- Seats one battery pack under a drone's side rail and guards the pack's inner flank, which faces the fibre canister.
- Datum: middle of the rail's underside; y along the rail, −x toward the canister.
- Rail: 24 mm wide, 4 mm thick, with 3.4 mm holes at y = ±64.
- Pack: 64 wide, 86 high, 150 mm long, 1.2 kg, bare cells in a thin wrap. Rubber 1.5 mm thick lies between it and this piece, above and at the inner flank.
- Two 16 mm straps at y = ±44 go round rail, tray and pack and carry the weight.
- Canister: its wall is 77 mm from the datum.
- Load: 54 N from the pack in a hard landing.
- Nothing hard may stand out toward the cells.
- 4,000 a year.

Since the straps carry the pack, the tray only has to seat it and shield one side. An angle does both. Its roof is 67 mm wide: 64 for the pack, 1.5 for the rubber and 1.5 for the wall. The wall hangs 83 mm down the inner flank, and the outer side stays open, so the pack goes in easily. The length of 144 mm supports nearly all of the pack.

It is laser-cut from 1.5 mm 5052-H32 and bent once. That alloy takes the 1.5 mm inside radius in this sheet. The free corners are rounded to 6 mm, so they don't stab the wrap or a hand. The straps turn over two of the cut edges: the roof's outer one and the wall's lower one. Left sharp, these can chafe through the webbing that carries the pack, and a burr can nick the wrap. So the whole outline is rounded to 0.5 mm on both faces, which takes off the burr as well. This is done on the flat blank, before the bend. Only the stud holes stay as cut, because a clinched stud needs the metal at their rims.

Two 3 mm holes at y = ±64 take clinched studs that sit flush below and point up through the rail. The rubber covers them, and the nuts go on top, away from the cells. The finish is clear anodising.

CAD program (CadQuery, mm):

```python
"""Pack tray. Origin under the rail's middle; the wall hangs on -x, between pack and canister."""

import cadquery as cq

STUD_D = 3
PACK_W = 64
TRAY_T, TRAY_BEND, TRAY_DROP, TRAY_L, TRAY_BOLT_Y, TRAY_CORNER, TRAY_EDGE = 1.5, 1.5, 83, 144, 64, 6, 0.5
PAD_T = 1.5
BUNDLE_W = PACK_W + PAD_T + TRAY_T

half, outer = BUNDLE_W / 2, TRAY_BEND + TRAY_T
tray = (
    cq.Workplane("XZ")
    .moveTo(half, 0)
    .lineTo(outer - half, 0)
    .tangentArcPoint((-half, -outer), relative=False)
    .lineTo(-half, -TRAY_DROP)
    .lineTo(TRAY_T - half, -TRAY_DROP)
    .lineTo(TRAY_T - half, -outer)
    .tangentArcPoint((outer - half, -TRAY_T), relative=False)
    .lineTo(half, -TRAY_T)
    .close()
    .extrude(TRAY_L / 2, both=True)
)
tray = tray.edges("(|X and <Z) or (|Z and >X)").fillet(TRAY_CORNER)
tray = tray.edges("|Y and (>X or <Z)").fillet(TRAY_EDGE)  # runs on round the whole outline, on both faces
tray = (
    tray.copyWorkplane(cq.Workplane("XY"))
    .pushPoints([(0, -TRAY_BOLT_Y), (0, TRAY_BOLT_Y)])  # flush studs, which the pad covers
    .hole(STUD_D)
)

result = tray
```
